In a bicycle hub gear, this carrier takes 100 N m peak from 12 face splines below and drives the shell's smooth 39 mm bore, one way only (anticlockwise from above), through 18 rollers of 4 x 6 mm at 40.7 to 46.7 mm. Heights count from the hub unit's foot: the splines mesh from 14.8 to 18, locked by a split ring (bore 48.1, 0.8 thick) at 16.25; three planets, 22.2 mm from the axis, are 11.8 mm across from 20.5, 15.1 from 26.6 and 21.1 from 31 to 34.3, on 4.97 mm pins with 3.97 mm tips from 34.3 to 37. Suns up to 35.3 mm across enter from below, the uppermost with a 22.44 mm hub up to 39.9; a ring gear of 53.5 mm inside slides over; the axle's 12 mm seat begins at 40. The roller cage ends at 48.6 under a snap ring of 28 mm bore, and its spring's 0.8 mm wire hooks in at 47.2. We need 200,000 a year.

The rollers decide the material. Each passes 285 N at the peak and wedges with about 4.7 kN, near 4,000 MPa of contact pressure, so the part is forged 16MnCr5 with a deep case on the cam and bores only; the thin lips stay tough.

The cam is 32 mm across with 18 flats, 15.4 mm from the axis. They meet the track at 5.5 degrees at first grip, which needs a friction of 0.048 where greased steel gives about 0.1. Their round ends stop the rollers.

The body is 52 mm, so the ring gear slides over it. Its 36 mm chamber takes the suns, and a 22.5 mm seat holds the uppermost hub. An end mill cuts the windows, and a side cutter their round pockets for the largest planet step. Pin holes are 5 mm below and 4 mm in the flange, so the pins' shoulders stop there. They open into gaps between the splines, which lets the pins in from below. A 5 mm oil hole runs through each pillar.

The model, in FreeCAD:

```python
"""Upper carrier."""

import math

import FreeCAD as App
import Part
from FreeCAD import Vector

planets, pin_circle = 3, 44.4
edge = 0.3
corner_r = 0.5
carrier_d, window_w, window_r = 52, 18, 3
chamber_d, window_floor = 36, 15  # the suns' room, and how far the windows cut into it
pocket_d = 50  # the round pockets for the large planet steps
splines, spline_play = 12, 0.06  # face splines between the carriers
spline_half_gap = 90 / splines + math.degrees(spline_play / pin_circle)
joint_z, spline_h, joint_groove_z = 14.8, 3.2, 15.8
groove_w, carrier_groove_d = 0.9, 48.1  # the width of both ring grooves, and the floor of the one whose ring locks the splines together
hook_d, hook_lead = 49.2, 0.7  # the splines' tips: their chamfers spread the ring, which closes behind them
journal_d = 57.05
upper_window_z, upper_ledge_z, upper_roof_z = 20.4, 27, 34.4
upper_pocket_r = 36.3
flange_z, oil_hole_d = 37, 5
step_d, step_z = 43.6, 39
collar_d, collar_z = 37.6, 40.6
small_cam_d, small_cam_z = 32, 46.7
neck_d, neck_z = 29, 50.5
neck_groove_d, neck_groove_z = 28, 48.7
recess_d, recess_z, boss_d, boss_h = 24.8, 46.4, 20, 0.3
sleeve_d, sleeve_z = 16.2, 51.2
axle_d = 12  # runs on the hub's axle and passes its 3/8 inch thread
upper_seat_d, upper_seat_z = 22.5, 40
pin_d, pin_tip_d = 5, 4
small_roller_d, small_track_d, small_circle = 4, 39, 35.3
rollers, roller_play = 18, 0.2
ramp_angle, ramp_foot = 5.5, 2  # between ramp and track where a roller first grips (7 under full load), and at the ramp's foot
small_phase = 12.5
small_spring_wire, small_spring_z, small_spring_start = 0.8, 47.2, 100
spring_play = 0.2
leg_hole_l = 3.4


def polar(r, angle):
    return r * math.cos(math.radians(angle)), r * math.sin(math.radians(angle))


def polar_array(shape, count, turn=0):
    """Copies of a shape, evenly spaced around the Z axis."""
    return [shape.rotated(Vector(0, 0, 0), Vector(0, 0, 1), turn + i * 360 / count) for i in range(count)]


def turned(*corners):
    """A half section of (diameter, height) corners, revolved. A third number chamfers that corner, or rounds it if negative."""
    points = [Vector(d / 2, 0, z) for d, z, *_ in corners]
    sizes = [c[2] if len(c) == 3 else 0 for c in corners]
    edges = []
    for i, (point, size) in enumerate(zip(points, sizes)):
        following = (i + 1) % len(points)
        before = (points[i - 1] - point).normalize()
        after = (points[following] - point).normalize()
        start, end = point + before * abs(size), point + after * abs(size)
        if size > 0:
            edges.append(Part.LineSegment(start, end).toShape())
        elif size < 0:
            middle = point + (before + after) * (-size * (1 - math.sqrt(0.5)))
            edges.append(Part.Arc(start, middle, end).toShape())
        edges.append(Part.LineSegment(end, points[following] - after * abs(sizes[following])).toShape())
    return Part.Face(Part.Wire(edges)).revolve(Vector(0, 0, 0), Vector(0, 0, 1), 360)


def hoop(inner_d, outer_d, z, height):
    origin = Vector(0, 0, z)
    return Part.makeCylinder(outer_d / 2, height, origin).cut(Part.makeCylinder(inner_d / 2, height, origin))


def spline_gaps(z, turn):
    """The gaps between a carrier's face splines, which have radial flanks."""
    half = spline_half_gap
    points = [
        Vector(*polar(d / 2, a), z)
        for d, a in ((chamber_d - 2, -half), (carrier_d + 2, -half), (carrier_d + 2, half), (chamber_d - 2, half))
    ]
    gap = Part.Face(Part.makePolygon(points + points[:1])).extrude(Vector(0, 0, spline_h))
    return polar_array(gap, splines, turn)


def windows(floor_z, ledge_z, roof_z, pocket_r):
    """The planets' windows: a slot for the small steps, and a round pocket over it for the large one."""
    pocket = Part.makeCylinder(pocket_d / 2, roof_z - ledge_z, Vector(pocket_r, 0, ledge_z))
    slot = Part.makeBox(
        carrier_d / 2 + 1 - window_floor, window_w, roof_z - floor_z, Vector(window_floor, -window_w / 2, floor_z)
    )
    slot = slot.makeFillet(window_r, [e for e in slot.Edges if abs(e.tangentAt(e.FirstParameter).x) > 0.9])
    return polar_array(slot.fuse(pocket), planets)


def ramp_r(roller_d, track_d):
    return (track_d - roller_d) / 2 * math.cos(math.radians(ramp_angle)) - roller_d / 2


def ramp_turn(roller_d, track_d, circle):
    """Degrees from the top of a ramp, where the rollers rest out of the hub, to the normal of its flat."""
    return math.degrees(math.acos((2 * ramp_r(roller_d, track_d) + roller_d) / circle))


def ramp_ends(roller_d, track_d, circle):
    """How far a roller is from that normal at the ramp's foot and at its top."""
    return [(ramp_r(roller_d, track_d) + roller_d / 2) * math.tan(math.radians(angle)) for angle in (ramp_foot, ramp_turn(roller_d, track_d, circle))]


def ramps(roller_d, track_d, circle, z, height, turn=0):
    """A flat under each roller that rises clockwise. Its two round ends stop the roller, and with it the cage."""
    width, (foot, top) = roller_d + roller_play, ramp_ends(roller_d, track_d, circle)
    pocket = Part.makeBox(
        2 * width, top - foot + width, height, Vector(ramp_r(roller_d, track_d), -top - width / 2, z)
    )
    pocket = pocket.makeFillet(width / 2, [e for e in pocket.Edges if abs(e.tangentAt(e.FirstParameter).z) > 0.9])
    return polar_array(pocket, rollers, turn + ramp_turn(roller_d, track_d, circle))


part = turned(
    (chamber_d, joint_z), (hook_d, joint_z, hook_lead), (hook_d, joint_groove_z), (carrier_d, joint_groove_z),
    (carrier_d, flange_z, edge), (step_d, flange_z, -corner_r), (step_d, step_z, edge), (collar_d, step_z, -corner_r),
    (collar_d, collar_z), (small_cam_d, collar_z), (small_cam_d, small_cam_z), (neck_d, small_cam_z), (neck_d, neck_z, edge), (sleeve_d, neck_z),
    (sleeve_d, sleeve_z, edge), (axle_d, sleeve_z, edge), (axle_d, upper_seat_z), (upper_seat_d, upper_seat_z, -corner_r),
    (upper_seat_d, upper_roof_z, corner_r), (chamber_d, upper_roof_z),
)
recess = turned(
    (sleeve_d, recess_z + boss_h), (boss_d, recess_z + boss_h), (boss_d, recess_z),
    (recess_d, recess_z), (recess_d, neck_z), (sleeve_d, neck_z),
)
leg_hole = Part.makeCylinder(
    (small_spring_wire + spring_play) / 2, leg_hole_l, Vector(neck_d / 2 - leg_hole_l, 0, small_spring_z), Vector(1, 0, 0)
).rotated(Vector(0, 0, 0), Vector(0, 0, 1), small_phase + small_spring_start)
part = (
    part.cut(recess)
    .cut(hoop(carrier_groove_d, journal_d, joint_groove_z, groove_w))
    .cut(hoop(neck_groove_d, small_cam_d, neck_groove_z, groove_w))
    .cut(spline_gaps(joint_z, 0))
    .cut(windows(upper_window_z, upper_ledge_z, upper_roof_z, upper_pocket_r))
    .cut(ramps(small_roller_d, small_track_d, small_circle, collar_z, small_cam_z - collar_z, small_phase))
    .cut(leg_hole)
)
for d, turn, top in ((pin_d, 0, upper_window_z), (pin_tip_d, 0, step_z), (oil_hole_d, 180 / planets, step_z)):
    part = part.cut(polar_array(Part.makeCylinder(d / 2, top, Vector(pin_circle / 2, 0, 0)), planets, turn))

result = part.removeSplitter()
Part.show(result)
```
